- Anchors the screws that hold a prosthetic socket to the leg, from inside the socket.
- Datum: centre of the socket floor's upper face, z up.
- Floor: plastic, 10 mm thick. The room above it is a round pocket 62.4 mm across and 14 mm deep, whose top 4 mm belong to a foam pad.
- Screws: four M6 on a 36 mm square come up through the floor and stand 9 mm above it. Each runs in an aluminium sleeve 10 mm across, as long as the floor is thick, which takes the screw's clamping force.
- Load: 85 N m of bending between socket and leg, about 0.95 kN in each of the two far screws.
- The limb's end rests just above; suction must hold.
- Ten a year; weight matters.

Loose nuts, 10 mm across flats, would rest on the sleeves and hardly hold the plastic round them. A single disc joins the four threads and spreads their pull over the floor.

It is 62 mm across and 10 thick, which fills the pocket up to the pad. The M6 threads are tapped straight into 7075, where 9 mm of engagement is ample for 0.95 kN, so nothing stands up toward the limb. The threads run right through into the socket, and dry threads leak: to hold the suction, the screws go in with sealant, renewed whenever one is undone, and the disc is glued to the floor all round. The sleeves are glued into the floor too, since beyond them the disc covers only 0.5 mm of it. The middle does little work: a recess 38 mm across and 8 deep, milled from below, saves about 25 g and leaves a closed 2 mm roof under the pad. Between recess and threads 3.5 mm of metal remains. The upper rim is rounded to R2. Left square, the four threads' upper mouths would put sharp edges under the foam. They lie only 0.5 mm inside that rounding, which leaves room for a chamfer of 0.3 mm on each.

The model, in CadQuery:

```python
"""Socket plate."""

import cadquery as cq

ADAPTER_HOLES = 36  # standard four-hole prosthetic adapter, M6
SOCKET_PLATE_D = 62
SOCKET_PLATE_T = 10
LEAD_IN = 0.3  # chamfer on the threads' upper mouths, under the foam

result = (
    cq.Workplane("XY")
    .circle(SOCKET_PLATE_D / 2)
    .extrude(SOCKET_PLATE_T)
    .faces(">Z")
    .edges()
    .fillet(2)
    .faces("<Z")
    .workplane()
    .hole(ADAPTER_HOLES + 2, SOCKET_PLATE_T - 2)
    .faces(">Z")
    .workplane()
    .rarray(ADAPTER_HOLES, ADAPTER_HOLES, 2, 2)
    .cskHole(6, 6 + 2 * LEAD_IN, 90)  # right through, so the screws go in with sealant
)
```
